- Closes the middle of a hub-motor wheel's outboard side against water (IP67), clamps a bearing and carries the encoder's magnet. It turns with the wheel.
- Datum: the housing's outboard face; plus is into the wheel.
- Housing: Ø36 bore, flared to Ø37 over the first 0.85 mm; four M2.5 tapped holes on Ø43.
- Bearing flange, Ø35, its face at +5, to be pressed inward.
- Standing parts inside: a nut 24 across flats, from +5 to +1; a Ø19.4 circuit board whose face is at -0.5, with screw heads up to -2.5.
- Magnet Ø6 × 2.5 on the axis, its face at -2.9, facing a magnetic sensor.
- A rubber ring, Ø34 outside and Ø22 inside, is glued on the outer face.
- A loose 1.8 kg wheel may fall 100 mm onto that ring.
- 1,000 a year.

The sensor reads a magnet through this cap's own space, so the metal must be non-magnetic. I turn it from 6061-T6 bar, with spigot, nose and magnet pocket in one chucking so that the magnet runs true, then drill and anodise.

The nose reaches the bearing's flange while 0.2 mm stays open under the cap's own flange. The screws therefore clamp the bearing, and a fall goes straight into it without loading them.

The room inside is Ø29.5, clear of the nut's 27.7 mm corners, and its floor lies 0.8 mm beyond the board's screw heads. An O-ring groove, Ø33.8 × 2, squeezes a 1.5 mm cord by 27%; a 2 mm land ahead of it centres the cap.

The Ø50 flange is 5.8 mm thick and sinks the screw heads below its face. A boss of Ø22 × 1.5 centres the rubber ring, and leaves 2.1 mm of metal behind the magnet.

CAD program (FreeCAD, mm):

```python
"""End cap, about the wheel's axis z.

z = 0 is 23 mm into the wheel from the housing's outboard face, which lies at z = -23; +z points into the wheel.
"""

import FreeCAD as App
import Part
from FreeCAD import Vector

RUN_PLAY = 0.05  # spigots g7 in H7
GLUE_PLAY = 0.1
LEAD_IN = 0.5
EDGE_BREAK = 0.3
TYRE_W = 46
FACE_Z = TYRE_W / 2
MAGNET_L = 22
RING_L = MAGNET_L
SMALL_BEARING = (20, 32, 7)  # F6804
SMALL_BEARING_Z = -RING_L / 2 - SMALL_BEARING[2]
ORING_GROOVE = (1.1, 2)  # depth and width of the standard static radial groove; the rings go in with silicone grease
CAP_D = 50
CAP_BORE = 36
CAP_GAP = 0.2  # under its flange, so that the screws clamp the bearing
CAP_Z = -29
CAP_PILOT = 2
CAP_GROOVE_D = CAP_BORE - 2 * ORING_GROOVE[0]
CAP_GROOVE_Z = SMALL_BEARING_Z - EDGE_BREAK - CAP_PILOT
CAP_SCREWS = 4
CAP_PCD = 43
CAP_CLEAR_D = 2.9
CAP_RECESS = (5, 3.2)
CAP_BOSS = (22, 1.5)  # centres the bumper
SENSOR_ROOM_D = 29.5
SENSOR_ROOM_Z = -26.3
SENSOR_MAGNET = (6, 2.5)
SENSOR_MAGNET_Z = -28.4


def half_section(points):
    """A closed outline of (radius, z), to be revolved."""
    outline = [Vector(r, 0, z) for r, z in points]
    return Part.Face(Part.makePolygon(outline + outline[:1]))


spigot, groove, room, pocket = (CAP_BORE - RUN_PLAY) / 2, CAP_GROOVE_D / 2, SENSOR_ROOM_D / 2, (SENSOR_MAGNET[0] + GLUE_PLAY) / 2
nose, groove_end, under, rim = SMALL_BEARING_Z, CAP_GROOVE_Z - ORING_GROOVE[1], -FACE_Z - CAP_GAP, CAP_D / 2
boss, top = CAP_BOSS[0] / 2, CAP_Z - CAP_BOSS[1]

# Magnet's pocket, encoder's room, the nose that clamps the bearing's flange, O-ring groove, flange and the bumper's boss
cap = half_section([(0, SENSOR_MAGNET_Z), (pocket, SENSOR_MAGNET_Z), (pocket, SENSOR_ROOM_Z), (room, SENSOR_ROOM_Z), (room, nose), (spigot - EDGE_BREAK, nose),
                    (spigot, nose - EDGE_BREAK), (spigot, CAP_GROOVE_Z), (groove, CAP_GROOVE_Z), (groove, groove_end), (spigot, groove_end), (spigot, under), (rim, under),
                    (rim, CAP_Z + LEAD_IN), (rim - LEAD_IN, CAP_Z), (boss, CAP_Z), (boss, top + LEAD_IN), (boss - LEAD_IN, top), (0, top)]).revolve(Vector(0, 0, 0), Vector(0, 0, 1), 360)

screw_at = Vector(CAP_PCD / 2, 0, CAP_Z)
clearance = Part.makeCylinder(CAP_CLEAR_D / 2, under - CAP_Z, screw_at)
recess = Part.makeCylinder(CAP_RECESS[0] / 2, CAP_RECESS[1], screw_at)
screw_hole = clearance.fuse(recess)
for i in range(CAP_SCREWS):
    cap = cap.cut(screw_hole.rotated(Vector(0, 0, 0), Vector(0, 0, 1), i * 360 / CAP_SCREWS))

result = cap.removeSplitter()
Part.show(result)
```
